- Outer wall of a vibrating bowl that lifts 6 x 3 mm brass discs up an inner spiral to an outlet.
- Datum: bowl axis and underside of its floor. Angles count from the right, seen from above; the front is -90°.
- Floor disc and spiral both have an 85 mm outer radius and are welded inside.
- From 90° clockwise to the front, a level ledge leaves the spiral and passes outward over the wall, its underside at 62.5 mm.
- A catch pan lies outside from -51° to -145°, its floor's top at 9.5 mm. Discs in it travel clockwise and must return to the bowl.
- On the other side, discs must stay in up to 90 mm height.
- The bowl twists 0.2° each way at about 100 Hz.
- 20 a year.

The wall is a ring of 1.5 mm stainless sheet, 85 mm inside radius and 92 mm high. All its openings are cut flat by laser, then the strip, about 539 mm long, is rolled and seam-welded. That avoids cutting a curved part.

From 90° clockwise to the front, the sheet is cut down to 62.5 mm. The ledge rests on this edge and carries discs out over it. The cut ends past the front in a slant. The seam lies at 90°, where the cut begins, so only the lower 62.5 mm has to be joined.

A window from -143° to -121°, between 9.5 and 18 mm, lets discs back in from the pan. It sits at the end toward which they travel, and its sill is level with the pan's floor. At 8.5 mm high it passes a disc lying flat or standing on edge.

304 welds to the other bowl pieces and does not rust under a worn coating.

CAD program (OpenSCAD, mm):

```openscad
// Bowl wall.

$fn = 360;

SHEET = 1.5;
PART_H = 3;
WORK_Z = 868;
FEED_Z = WORK_Z - PART_H;
CHUTE_DROP = 0.5;
BOWL_Z = 801.5;
BOWL_R = 85;
BOWL_H = 92;
NOTCH_END = -124;
NOTCH_SLANT = 18;
LEDGE_Z = FEED_Z + CHUTE_DROP - SHEET - BOWL_Z;
RETURN_FROM = -143;
RETURN_ARC = 22;
PAN_Z = 8;
SEAM = 0.1;  // degrees
EPS = 0.01;

// A ring, or a sector of it from the angle start.
module ring(inner_r, outer_r, z0, z1, start = 0, arc = 360) {
    rotate([0, 0, start])
        rotate_extrude(angle = arc)
            translate([inner_r, z0])
                square([outer_r - inner_r, z1 - z0]);
}

difference() {
    ring(BOWL_R, BOWL_R + SHEET, 0, BOWL_H, start = 90, arc = 360 - SEAM);  // welded seam at the rear

    // the track leaves here; the cut ends within the seam
    ring(BOWL_R - 1, BOWL_R + 3, LEDGE_Z, BOWL_H + EPS,
         start = NOTCH_END + 10, arc = 80 - NOTCH_END - SEAM / 2);

    // slanted end of the notch
    rotate([0, 0, NOTCH_END])
        rotate([90, 0, 90])
            linear_extrude(2 * BOWL_R)
                polygon([
                    [NOTCH_SLANT / 2, LEDGE_Z],
                    [NOTCH_SLANT, LEDGE_Z],
                    [NOTCH_SLANT, BOWL_H + EPS],
                    [-NOTCH_SLANT / 2, BOWL_H + EPS],
                    [-NOTCH_SLANT / 2, BOWL_H]
                ]);

    // way back, at the pan's downstream end
    ring(BOWL_R - 1, BOWL_R + 3, PAN_Z + SHEET, PAN_Z + 10,
         start = RETURN_FROM, arc = RETURN_ARC);
}
```
